- Locates the lower right front of a removable plastic hood on a steel catch.
- x runs back, y right from the centre line, z up from the floor.
- Catch: a 6 mm plate with a 13 mm hole centred at x 108, y 276, z 472. Its front face leans back 20° from vertical.
- Hood: 3 mm formed ABS, curved both ways. Its inside is about 17 mm ahead of the catch at that point.
- The hood is swung on from the front and has to find the hole unseen.
- Load: 100 N from a hand pulling at the hood.
- No mark may show on the hood's outside.
- 200 a year.

One face has to fit a double-curved skin and the other a plane leaning 20°. Printing in PA12 powder makes both directly. At 200 a year that avoids a mould.

The block is 40 mm wide. Its front copies the hood's inside with 0.05 mm for adhesive, so nothing shows outside. Its back lies flat on the catch.

The peg stands square to the catch. It is 12.4 mm thick for the first 3 mm, which leaves 0.3 mm all round in the hole. It then tapers to 8 mm at its 12 mm tip, so it finds the hole when about 2.5 mm off centre. At 100 N the full section shears at 100 / 121 = 0.8 MPa.

The part in CadQuery (millimetres):

```python
"""Right hood lug."""

import math
import cadquery as cq


def sin(degrees):
    return math.sin(math.radians(degrees))


def cos(degrees):
    return math.cos(math.radians(degrees))


def tan(degrees):
    return math.tan(math.radians(degrees))


FRAME_T = 10
SKIRT_X = 80
SKIRT_TOP = 436
HOOD_REAR = 409
SHELL_T = 3
HOOD_LOWER = [(200, 71, 395, 55), (440, 78, 395, 55), (660, 101, 394, 60), (890, 140, 392, 65)]
HOOD_CROWN, HOOD_DRAFT = 14, 1.5
GLUE = 0.05
HOOD_SCREW_Y = 276
CATCH_KNEE = 422
CATCH_LEAN = 20
CATCH_PEG = 53


def hood_section(z, x, half, r, back):
    front, rear = half - (HOOD_REAR - x - HOOD_CROWN) * tan(HOOD_DRAFT), half + (back - HOOD_REAR) * tan(HOOD_DRAFT)
    outline = (
        cq.Workplane("XY", origin=(0, 0, z))
        .moveTo(x + HOOD_CROWN, -front)
        .lineTo(back, -rear)
        .lineTo(back, rear)
        .lineTo(x + HOOD_CROWN, front)
        .threePointArc((x, 0), (x + HOOD_CROWN, -front))
        .close()
    )
    face = cq.Face.makeFromWires(outline.val())
    corners = [v for v in face.Vertices() if v.X < back - 5]
    return face.fillet2D(r, corners).outerWire()


def hood_body(inset):
    """The lower hood as one solid, with its skin moved in by inset."""
    def slope(i, a, b):
        return (HOOD_LOWER[b][i] - HOOD_LOWER[a][i]) / (HOOD_LOWER[b][0] - HOOD_LOWER[a][0])

    def level(i, k):
        return inset * math.hypot(1, slope(i, max(k - 1, 0), k + 1))

    lower = [(z, x + level(1, k), half - level(2, k), r - inset) for k, (z, x, half, r) in enumerate(HOOD_LOWER[:-1])]
    z, x, half, r = HOOD_LOWER[-1]
    lower.append((z - 0.3 * inset, x + 0.95 * inset, half - inset, r - inset))
    back = HOOD_REAR + 40 + inset
    return cq.Workplane(obj=cq.Solid.makeLoft([hood_section(*row, back) for row in lower]))


def make_right_hood_lug():
    """Its peg sits in the catch. The lug is bonded with the hood in place."""
    x = SKIRT_X + FRAME_T
    bottom, top = SKIRT_TOP + 22, SKIRT_TOP + 85
    lug = (
        cq.Workplane("XZ", origin=(0, HOOD_SCREW_Y, 0))
        .polyline([
            (x - 8, bottom),
            (x + (bottom - CATCH_KNEE) * tan(CATCH_LEAN), bottom),
            (x + 28, CATCH_KNEE + 28 / tan(CATCH_LEAN)),
            (x + 28, top),
            (x - 8, top),
        ])
        .close()
        .extrude(20, both=True)
        .intersect(hood_body(SHELL_T + GLUE))
    )
    peg_plane = cq.Plane(
        origin=(x + CATCH_PEG * sin(CATCH_LEAN), HOOD_SCREW_Y, CATCH_KNEE + CATCH_PEG * cos(CATCH_LEAN)),
        xDir=(sin(CATCH_LEAN), 0, cos(CATCH_LEAN)),
        normal=(0, 1, 0),
    )
    peg = (
        cq.Workplane(peg_plane)
        .polyline([(0, -1), (6.2, -1), (6.2, 3), (4, 12), (0, 12)])
        .close()
        .revolve(360, (0, 0, 0), (0, 1, 0))
    )
    return lug.union(peg)


result = make_right_hood_lug()
```
